This is the shoulder bracket of a six-axis arm: it turns on the base and holds the lower arm between two ears. Datum is the shoulder axis at the arm's middle.

- Below: a plate seats 159 under the axis, with a 142 spigot and 12 M6 screws on 162. Eight M8 cap screws on a 55 circle inside it are tightened from above.
- Between the ears: a hub 100 wide, radius 95.
- Left: a 166 plate seats 100 out, with a 140 spigot and 12 M5 on 154. A gear of 138 goes in through the same bore.
- Right: a 120 x 150 x 16 bearing begins 55.5 out.
- Covers close both ears from 96 below the axis up. The right one seats 100 out on four M4 screws, 119 apart each way; the left one is screwed to its plate.
- At the arm's zero a 6 mm setting pin passes through the right ear into the hub, 84 above the axis. A 5 mm dowel, the zero mark of the turn on the base, is pressed in 122 below and 107 to the right.
- A 74 mm rubber plug closes the way in to the M8 screws.
- A 16 mm stop lug sits 147 below and 103 ahead, and takes 3.4 kN.

Cables of 12 and 6 mm come up through the foot and go to the right ear, out of the glue mist. The shoulder's peak torque is 450 N m. 60 a year.

Cables must run inside and the ears must be stiff, so the bracket is a hollow box: A356, sand-cast round one core, milled from four sides and painted. Sixty a year pays for a pattern, not for a die.

The gap is 104 wide and its floor lies 100 below the axis, so the hub has 2 mm at each side and 5 mm below. Each ear is a box from 52 to 100 mm out, with an 8 mm inner wall and a 10 mm outer one; other walls are 6.

The left bore of 140 passes the 138 gear. On the right, a 162 boss leaves 6 mm round the bearing's ring.

The foot is 14 thick for the M6 threads. A 74 mm hole in the gap's floor lets a key reach the M8 heads, which span 55 + 13 = 68. The stop lug has a cored-in boss with a seat 20 deep.

The part in build123d (millimetres):

```python
"""Swing, about the middle of the shoulder axis: X points up, Y right along the axis, and Z back."""

import math
from bisect import bisect
from collections import namedtuple
from functools import cache
from itertools import accumulate
from build123d import *

SHOULDER_HEIGHT = 399
WALL = 6
DRAFT = math.tan(math.radians(1.5))
LEAD_IN = 0.5
SWING_ROWS = [(-170, -106, 106, -106, 106, 2, 0), (-142, -106, 106, -105, 106, 2, 0), (-113, -109, 109, -93, 103, 2.5, 0), (-85, -116, 116, -87, 96, 3.4, 0),
              (-60, -122, 122, -88, 93, 4.6, 0), (-30, -127, 127, -92, 94, 7, 0), (1, -129, 129, -95, 95, 10, 0), (96, -129, 129, -95, 95, 10, 0)]
SWING_ENDS = dict(end=(94, "y"))
Fork = namedtuple("Fork", "axis slot floor face cover bore plate circle count screw sleeve cover_screws")
SHOULDER = Fork(0, 52, -100, 100, -96, 140, 166, 154, 12, 5, 120, [(x, z) for x in (-54.5, 54.5) for z in (-54.5, 54.5)])
EAR_WALL = 8
FACE_WALL = 10
Seat = namedtuple("Seat", "ring width floor bore way_in boss setting sleeve_bore sleeve_from sleeve_len count screw_len sunk")
SHOULDER_SEAT = Seat(150, 16, 55.5, 143, 154, 162, 84, 106, 45, 28, 12, 35, 0)
GLUE_PLAY, SEAT_LEAD, SWING_COVER_SCREWS = 0.08, 1, 119  # the play of a glued ring; a seat's lead-in; the right cover's screws
SETTING_PIN = 6
DECK_T = 14
LUG_HEIGHT = 252
LUG_SEAT = 103
LUG = (16, 21, 20)
STOP_BOSS = 36
SWING_BOTTOM = 240
SWING_PILOT = 142
SWING_CIRCLE = 162
SWING_SCREWS = 12
SWING_ACCESS = 74
ZERO_PIN = (-122, 107)


def loft_section(x, y0, y1, z0, z1, n, mid, slope):
    """The outline across X at x: y0 to y1 wide at height mid, z0 to z1 high. n: 2 an ellipse, 6 nearly square. Both halves lean in from mid by slope, the draft."""
    y, half, edges = (y0 + y1) / 2, (y1 - y0) / 2, []
    for high in (z1 - mid, z0 - mid):
        lean = min(slope * abs(high), 0.6 * half)
        turns = [k * math.pi / 400 for k in range(401)]
        rise = [abs(math.sin(t)) ** (2 / n) if 0 < k < 400 else 0 for k, t in enumerate(turns)]
        fine = [(y + (half - lean * r) * math.copysign(abs(math.cos(t)) ** (2 / n), math.cos(t)), mid + high * r) for t, r in zip(turns, rise)]
        run = [0, *accumulate(math.dist(a, b) for a, b in zip(fine, fine[1:]))]
        spots = [(bisect(run, s := run[-1] * k / 12) - 1, s) for k in range(1, 12)]
        points = [fine[0], *([a + (b - a) * (s - run[i]) / (run[i + 1] - run[i]) for a, b in zip(fine[i], fine[i + 1])] for i, s in spots), fine[-1]]
        ways = [Vector(0, -lean, way * high).normalized() * (run[-1] / 12) for way in (1, -1)]
        edges.append(Edge.make_spline([Vector(x, *p) for p in points], ways, parameters=list(range(13)), scale=False))
    return Wire(edges)


def barrel_rows(row, depth, about):
    """Rows that close an end over depth, as a barrel about "y" or "z"."""
    x, y0, y1, z0, z1, n, mid = row
    y, out = (y0 + y1) / 2, []
    for f in (0.12, 0.2, 0.3, 0.4, 0.5, 0.6, 0.7, 0.8, 0.87, 0.93, 0.97, 0.99, 1):
        rim = (1 - (1 - f * f) ** (n / 2)) ** (1 / n)
        fy, fz = (rim, f) if about == "y" else (f, rim)
        out.append((x + depth * (1 - math.sqrt(1 - f * f)), y + (y0 - y) * fy, y + (y1 - y) * fy, mid + (z0 - mid) * fz, mid + (z1 - mid) * fz, n, mid))
    return out


def even_rows(rows):
    """Rows at even steps, on curves that pass through the given ones and never overshoot them."""
    steps = [math.hypot(b[0] - a[0], max(abs(v - u) for u, v in zip(a[1:5], b[1:5]))) for a, b in zip(rows, rows[1:])]
    rates = [[(v - u) / h for u, v in zip(a, b)] for a, b, h in zip(rows, rows[1:], steps)]
    slopes = [rates[0], *([2 * p * q / (p + q) if p * q > 0 else 0 for p, q in zip(a, b)] for a, b in zip(rates, rates[1:])), rates[-1]]
    out, count = [], min(max(round(sum(steps) / 15), 12), 48)
    for i in range(count):
        s, k = i * sum(steps) / (count - 1), 0
        while k < len(steps) - 1 and s > steps[k]:
            s, k = s - steps[k], k + 1
        t, h = s / steps[k], steps[k]
        out.append([(1 + 2 * t) * (1 - t) ** 2 * a + t * (1 - t) ** 2 * h * p + t * t * (3 - 2 * t) * b + t * t * (t - 1) * h * q for a, b, p, q in zip(rows[k], rows[k + 1], slopes[k], slopes[k + 1])])
    return out


def body(rows, wall=0, start=None, end=None):
    """A smooth solid along X through the rows; with a wall, the room inside it. start, end: (radius, "y" or "z") closes that end as a barrel."""
    def slope(k, i):
        a, b = rows[max(k - 1, 0)], rows[min(k + 1, len(rows) - 1)]
        return (b[i] - a[i]) / (b[0] - a[0])

    laid = [(r[0], *(r[i] + wall * math.hypot(1, slope(k, i)) * (1 if i % 2 else -1) for i in range(1, 5)), *r[5:]) for k, r in enumerate(rows)]
    for way, how in ((1, start), (-1, end)):
        first, *rest = laid[::way]
        first = (first[0] + way * (wall if how else -bool(wall)), *first[1:])
        laid = ((barrel_rows(first, way * (how[0] - wall), how[1]) if how else [first]) + rest)[::way]
    laid = even_rows(laid)
    near = [(laid[max(k - 1, 0)], laid[min(k + 1, len(laid) - 1)]) for k in range(len(laid))]
    steep = [min(math.hypot(1, max(abs(b[1] - a[1]), abs(b[2] - a[2])) / (b[0] - a[0])), 4) for a, b in near]
    return Solid.make_loft([loft_section(*r, DRAFT * s) for r, s in zip(laid, steep)])


def wedge(x0, x1, y0, y1, taper=DRAFT, front=None, back=None, reach=140):
    """A block along the pull that grows by taper to both sides of the parting. front and back: the slope of its x0 face below and above it."""
    def outline(z, fall):
        grow = taper * abs(z)
        low = x0 - (grow if fall is None else fall * abs(z))
        return Wire.make_polygon([(low, y0 - grow, z), (x1 + grow, y0 - grow, z), (x1 + grow, y1 + grow, z), (low, y1 + grow, z)])

    return Solid.make_loft([outline(-reach, front), outline(0, None), outline(reach, back)], ruled=True)


def block(x0, x1, y0, y1, z0=-200, z1=200):
    """A block between the given faces."""
    (x0, x1), (y0, y1), (z0, z1) = sorted((x0, x1)), sorted((y0, y1)), sorted((z0, z1))
    return Solid.make_box(x1 - x0, y1 - y0, z1 - z0, Plane((x0, y0, z0)))


def rod(diameter, start, end):
    """A round bar from one point to another."""
    along = Vector(end) - Vector(start)
    return Solid.make_cylinder(diameter / 2, along.length, Plane(start, z_dir=along))


PITCH = {3: 0.5, 4: 0.7, 5: 0.8, 6: 1, 8: 1.25, 10: 1.5, 12: 1.75}
DRILL_POINT = 0.5 / math.tan(math.radians(70))  # height of a 140 degree point, in diameters
CUT, KEEP = Mode.SUBTRACT, Mode.INTERSECT


def pose(origin, z=(0, 0, 1), x=None):
    """A place with its z and x axes along the given directions."""
    return Location(Plane(origin, x_dir=x or ((0, 1, 0) if abs(z[0]) > 0.9 else (1, 0, 0)), z_dir=z))


def ring(diameter, count, first=0):
    """Points evenly spaced on a circle."""
    return on_circle(diameter, [first + 360 * k / count for k in range(count)])


def on_circle(diameter, angles):
    return [(diameter / 2 * math.cos(math.radians(a)), diameter / 2 * math.sin(math.radians(a))) for a in angles]


def corners(width, height):
    return [(a * width / 2, b * height / 2) for a in (-1, 1) for b in (-1, 1)]


def chamfered(points):
    """The corner points of an outline; a third number breaks that corner by so much."""
    out = []
    for before, (*here, size), after in zip(points[-1:] + points, [(*p, 0)[:3] for p in points], points[1:] + points[:1]):
        for other in (before[:2], after[:2]) if size else (None,):
            out.append(tuple(h + (o - h) * size / math.dist(here, other) for h, o in zip(here, other)) if other else tuple(here))
    return out


def half_section(points):
    """The face that is revolved about z, from (diameter, z) corners."""
    return Face(Wire.make_polygon([(r, 0, z) for r, z in chamfered([(p[0] / 2, *p[1:]) for p in points])]))


def round_tool(points):
    return Solid.revolve(half_section(points), 360, Axis.Z)


def hole(diameter, depth, above=0):
    """A flat-ended hole from z = 0 down."""
    return round_tool([(0, above), (diameter, above), (diameter, -depth), (0, -depth)])


def drilled(diameter, depth):
    """A blind hole that ends in the drill's point."""
    return round_tool([(0, 0), (diameter, 0), (diameter, -depth), (0, -depth - diameter * DRILL_POINT)])


def tapped(size, depth):
    """A blind thread: the tap drill goes three pitches deeper."""
    core, floor = size - PITCH[size], -depth - 3 * PITCH[size]
    return round_tool([(0, 0), (size, 0), (size, -depth), (core, -depth), (core, floor), (0, floor - core * DRILL_POINT)])


def seated(diameter, depth, lead=LEAD_IN):
    """A bore from z = 0 down, with a lead-in."""
    return round_tool([(0, 0), (diameter + 2 * lead, 0), (diameter, -lead), (diameter, -depth), (0, -depth)])


def pattern(tool, spots=((0, 0),), at=Location()):
    """Copies of a cutter at the spots of a plane."""
    return [tool.moved(at * Pos(*spot)) for spot in spots]


def side_of(sign, y, x=0):
    """A plane across a fork's axis at Y = sign * y, looking outward."""
    return pose((x, sign * y, 0), (0, sign, 0), (1, 0, 0))


def across(sign, spots):
    """Spots given as (X, Z), in the plane of side_of."""
    return [(x, -sign * z) for x, z in spots]


def plate_spots(fork):
    return ring(fork.circle, fork.count, 0 if fork is SHOULDER else 15)


def cover_room(fork, sign, inset=0):
    return block(fork.cover + inset, fork.axis + 150, sign * fork.face, sign * 200)


def behind_faces(fork):
    """What the core leaves out so that walls stand behind the covers."""
    return [wedge(fork.cover - WALL, fork.axis + 150, *sorted((s * (fork.face - FACE_WALL), s * 200)), DRAFT) for s in (-1, 1)]


def cover_spots(fork, sign):
    return across(sign, corners(SWING_COVER_SCREWS, SWING_COVER_SCREWS) if fork is SHOULDER and sign > 0 else fork.cover_screws)


def seat_boss(fork, seat):
    """What the core leaves out so that the right ear's inner wall holds the whole ring."""
    with BuildPart() as boss:
        add(rod(seat.boss, (fork.axis, fork.slot, 0), (fork.axis, fork.face, 0)))
        add(wedge(fork.axis - 100, fork.axis + 100, 0, seat.floor + seat.width + 2), mode=KEEP)
    return boss.part


def ring_seat(seat):
    """The seat's diameter: the bearing's outer ring is glued in, with a little play."""
    return seat.ring + GLUE_PLAY * (seat is SHOULDER_SEAT)


def ear_cuts(fork, seat):
    """Cover seats, the ears' bores with their lead-ins, the setting hole, and the threads for output plate and covers."""
    top, right = seat.floor + seat.width, side_of(1, 0, fork.axis)
    cuts = [cover_room(fork, s) for s in (-1, 1)] + pattern(seated(fork.bore, fork.face), at=side_of(-1, fork.face, fork.axis))
    cuts += pattern(round_tool([(0, 0), (seat.bore, 0), (seat.bore, seat.floor), (ring_seat(seat), seat.floor), (ring_seat(seat), top - SEAT_LEAD), (ring_seat(seat) + 2 * SEAT_LEAD, top), (seat.way_in, top), (seat.way_in, 200), (0, 200)]), at=right)
    threads = pattern(hole(fork.screw, FACE_WALL + 5.5), plate_spots(fork), side_of(-1, fork.face, fork.axis)) + pattern(hole(SETTING_PIN, -fork.slot + 2, fork.face), [(seat.setting, 0)], right)
    for sign in (1,) if fork is SHOULDER else (-1, 1):
        threads += pattern(tapped(4, FACE_WALL + 3), cover_spots(fork, sign), side_of(sign, fork.face))
    return cuts, threads


@cache
def skin(rows, **ends):
    return body(rows, **ends)


SWING_FOOT = SWING_BOTTOM - SHOULDER_HEIGHT
SWING_DOWN, SWING_LUG = pose((SWING_FOOT, 0, 0), (-1, 0, 0), (0, 1, 0)), pose((LUG_HEIGHT - SHOULDER_HEIGHT, 0, -LUG_SEAT), (0, 0, -1))
SWING_MARK = side_of(1, ZERO_PIN[1], ZERO_PIN[0])


@cache
def swing_outside():
    with BuildPart() as outside:
        add(skin(tuple(SWING_ROWS), **SWING_ENDS))
        add(wedge(SHOULDER.floor, 200, -SHOULDER.slot, SHOULDER.slot), mode=CUT)
    return outside.part


@cache
def swing_room():
    with BuildPart() as room:
        add(body(SWING_ROWS, WALL, **SWING_ENDS))
        add(wedge(SHOULDER.floor - WALL, 200, -SHOULDER.slot - EAR_WALL, SHOULDER.slot + EAR_WALL), mode=CUT)
        add(behind_faces(SHOULDER), mode=CUT)
        add(wedge(-250, SWING_FOOT + DECK_T, -200, 200), mode=CUT)
        add(seat_boss(SHOULDER, SHOULDER_SEAT), mode=CUT)
        add(Solid.make_cone(STOP_BOSS / 2 - 1, STOP_BOSS / 2 - 3, LUG[2] + 7, Plane((LUG_HEIGHT - SHOULDER_HEIGHT, 0, -LUG_SEAT))), mode=CUT)
    return room.part


@cache
def make_swing():
    cuts, threads = ear_cuts(SHOULDER, SHOULDER_SEAT)
    with BuildPart() as swing:
        add(swing_outside())
        add(block(-250, SWING_FOOT, -200, 200), mode=CUT)
        add(swing_room(), mode=CUT)
        for cut in cuts:
            add(cut, mode=CUT)
        add([*pattern(seated(SWING_PILOT, DECK_T + 4), at=SWING_DOWN), rod(SWING_ACCESS, (SHOULDER.floor - 12, 0, 0), (SHOULDER.floor + 2, 0, 0))], mode=CUT)
        add(threads + pattern(hole(6, DECK_T + 4), ring(SWING_CIRCLE, SWING_SCREWS, 15), SWING_DOWN), mode=CUT)
        add(pattern(hole(LUG[0] + 2, 0, 10), at=SWING_LUG) + pattern(drilled(LUG[0], LUG[2]), at=SWING_LUG), mode=CUT)
        add(pattern(hole(8, 0, 10), at=SWING_MARK) + pattern(hole(5, WALL + 2), at=SWING_MARK), mode=CUT)
    return swing.part


result = make_swing()
```
